A trial tool for a robot consists of two flat aluminium plates, a disc and a tab, each 20 mm thick. They need a carrier between them and the robot's tool flange.

Flange side, measured from the flange axis: Ø125, six M10 threads on a 100 mm circle starting on the x axis, an 8 mm dowel at (0, 50), and a central pilot that stands up as a Ø25 pin, 10 mm high.

The disc and the tab lie flat on the other side and cover the middle. The disc has M8 threads at x −142 and −110, y ±16; the tab has them at x 110 and 142, y ±16. All are blind and open toward the carrier, 12.5 mm deep.

The two plates weigh about 3 kg together and see up to four times their weight. The tool should be repeatable when refitted. 1,500 a year.

It is a flat adapter, so I cut it by laser from 20 mm aluminium 6061-T6 plate, then mill the bores and paint it, with the bores and both flat faces masked: a coat of 0.05 mm would take 0.1 mm off the fitted bore, which has only about 0.04 mm of play.

The thickness comes from the flange screws. The plates lie on top of them, so their 10 mm heads must disappear: 18 mm counterbores, 11 mm deep, sink them by 1 mm and leave 9 mm of metal underneath.

The plates' threads open toward the block, so their screws come from the flange side. At x 110 the M8 heads start about 105 mm from the axis, well outside the flange's 62.5 mm radius, and can be reached with the block in place.

The outline follows the holes: 116 mm wide round the flange circle, and two arms 56 mm wide to x ±154. The loads are small, so nothing more is needed.

A fitted 25 mm bore centres the block on the pilot, and a reamed hole on the 8 mm dowel fixes its angle. So the block returns to the same place.

The disc and the tab must come off to reach the flange screws, and their M8 screws alone would leave them 0.5 mm of play each way in the 9 mm holes. So two 6 mm dowels locate each plate, at x ±90 and ±142, y 0. They are 28 mm long and are pressed in after painting, through holes reamed to 5.98 mm, until they are flush with the flange side; so they stand 8 mm out.

I ask the designer of the plates for two holes in each, 10 mm deep: one reamed to 6.02 mm for the dowel at 90, and a slot along x for the one at 142, 6.04 mm wide and 8 mm long. Without them the plates can't lie flat on the block. With them the play is about 0.02 mm each way at the dowels, and about 0.1 mm at the disc's farthest edge.

The model, in FreeCAD:

```python
"""Tool block."""

import math
import FreeCAD as App
import Part
from FreeCAD import Vector

CENTRE = [(0, 0)]
LEAD = 0.6  # lead-in chamfer
CLEAR = {3: 3.4, 4: 4.5, 5: 5.5, 6: 6.6, 8: 9, 10: 11, 12: 13.5, 16: 18}


def polar(radius, angle):
    return radius * math.cos(math.radians(angle)), radius * math.sin(math.radians(angle))


def circle_of(count, d):
    return [polar(d / 2, 360 * k / count) for k in range(count)]


def grid_of(firsts, seconds):
    return [(a, b) for a in firsts for b in seconds]


FLANGE_SCREWS = circle_of(6, 100)
FLANGE_DOWEL = polar(50, 90)
BLOCK_THICK = 20
DISC_SCREWS, TAB_SCREWS = (grid_of((s * 142, s * 110), (-16, 16)) for s in (-1, 1))
PLATE_DOWELS = grid_of((-142, -90, 90, 142), [0])  # two for the disc and two for the tab, pressed into the block


def outline(corners):
    """A closed line through corners (a, b, radius) that run anticlockwise."""
    n = len(corners)
    tips = [Vector(a, b, 0) for a, b, r in corners]
    sides = [(tips[(k + 1) % n] - tips[k]).normalize() for k in range(n)]
    bends = []
    for k, (a, b, r) in enumerate(corners):
        u, v = sides[k - 1], sides[k]
        turn = math.atan2(u.cross(v).z, u.dot(v))
        leg = r * math.tan(abs(turn) / 2)
        middle = tips[k] + (v - u).normalize() * (math.hypot(r, leg) - r)
        bends.append([tips[k] - u * leg, middle, tips[k] + v * leg])
    edges = []
    for k, bend in enumerate(bends):
        edges.append(Part.Arc(*bend).toShape())
        edges.append(Part.LineSegment(bend[-1], bends[(k + 1) % n][0]).toShape())
    return Part.Wire(edges)


def bored(points, d, top, bottom):
    return [Part.makeCylinder(d / 2, top - bottom, Vector(x, y, bottom)) for x, y in points]


def seat(points, d, top, bottom):
    """An H7 bore with a lead-in."""
    leads = [Part.makeCone(d / 2, d / 2 + LEAD, LEAD, Vector(x, y, top - LEAD)) for x, y in points]
    return bored(points, d, top - LEAD, bottom) + leads


BLOCK_HALF = [(154, -28, 8), (154, 28, 8), (62, 28, 10), (36, 58, 20), (-36, 58, 20), (-62, 28, 10)]

block = Part.Face(outline(BLOCK_HALF + [(-x, -y, r) for x, y, r in BLOCK_HALF])).extrude(Vector(0, 0, BLOCK_THICK))

for cuts in (
    bored(FLANGE_SCREWS, 18, BLOCK_THICK, 9),
    bored(FLANGE_SCREWS, CLEAR[10], 9, -1),
    bored(DISC_SCREWS + TAB_SCREWS, CLEAR[8], BLOCK_THICK, -1),
    bored([FLANGE_DOWEL], 8.02, BLOCK_THICK, -0.5),
    seat(CENTRE, 25, BLOCK_THICK, -0.5),
    bored(PLATE_DOWELS, 5.98, BLOCK_THICK, -0.5),
):
    for tool in cuts:
        block = block.cut(tool)

result = block
Part.show(result)
```
